- Closes the back of a robot's wrist body over the end of a servo motor.
- The body's rear face is 104 mm wide and 92 high, with a 76 x 72 opening and four M4 threads at 86 x 76, all centred.
- The motor, 60 mm square, stands 22 mm out of that face. Its lead outlet reaches 36.5 mm to one side, up to 8 mm out.
- The wrist tilts in a fork about an axis 40 mm in front of the face, parallel to the 104 mm side. Everything must stay within 79 mm of that axis and within 54 mm either side of the middle.
- Glass dust; no load but its own weight in fast moves.
- 400 a year.

What shapes this cap is the fork it swings past. A plain box deep enough for the motor would strike it with its corners. So the cap has two tiers: a low one that follows the body's 104 x 92 mm outline, and an upper one that leans in by 14° and has a 9 mm round. Its corners then pass at about 77 mm from the tilt axis.

It is 28 mm deep with a 4 mm roof, which leaves 2 mm behind the motor. A sand casting in A356 gives this form with its draft, and nothing here needs a heat treatment. The rim is faced, for a bead of liquid gasket. The four M4 screws sit in pockets 10 mm above the rim, so their heads stay inside the outline.

The model, in CadQuery:

```python
"""Wrist cap."""

import cadquery as cq

STOCK = 3
CLEAR = {3: 3.4, 4: 4.5, 5: 5.5, 6: 6.6, 8: 9, 10: 11, 16: 18}
BODY_HALF = 52
BODY_HIGH = 46
BODY_ROOM = (76, 72)
CAP_DEPTH, CAP_SCREWS, CAP_SEAT = 28, (86, 76), 10


def oblong(dx, dy, r):
    return cq.Sketch().rect(dx, dy).vertices().fillet(r)


def prism(z, outline, height, draft):
    """An outline raised from a height, leaning in by the draft."""
    return cq.Workplane("XY", origin=(0, 0, z)).placeSketch(outline).extrude(height, taper=draft)


def wrist_cap_casting():
    rim = prism(-STOCK / 2, oblong(2 * BODY_HALF, 2 * BODY_HIGH, 7), CAP_SEAT + 4 + STOCK / 2, 4)
    crown = (
        prism(CAP_SEAT + 4, oblong(2 * BODY_HALF - 2.2, 2 * BODY_HIGH - 2.2, 22), CAP_DEPTH - CAP_SEAT - 4, 14)
        .faces(">Z").edges().fillet(9)
    )
    room = (
        prism(-STOCK / 2, oblong(*BODY_ROOM, 20), CAP_DEPTH - 4 + STOCK / 2, 3)
        .faces(">Z").edges().fillet(3)
    )
    return rim.union(crown).cut(room)


def make_wrist_cap():
    stock = cq.Workplane("XY").rect(130, 120).extrude(-2 * STOCK)
    return (
        wrist_cap_casting()
        .cut(stock)
        .copyWorkplane(cq.Workplane("XY", origin=(0, 0, CAP_DEPTH)))
        .rarray(*CAP_SCREWS, 2, 2)
        .cboreHole(CLEAR[4], 8, CAP_DEPTH - CAP_SEAT)
    )


result = make_wrist_cap()
```
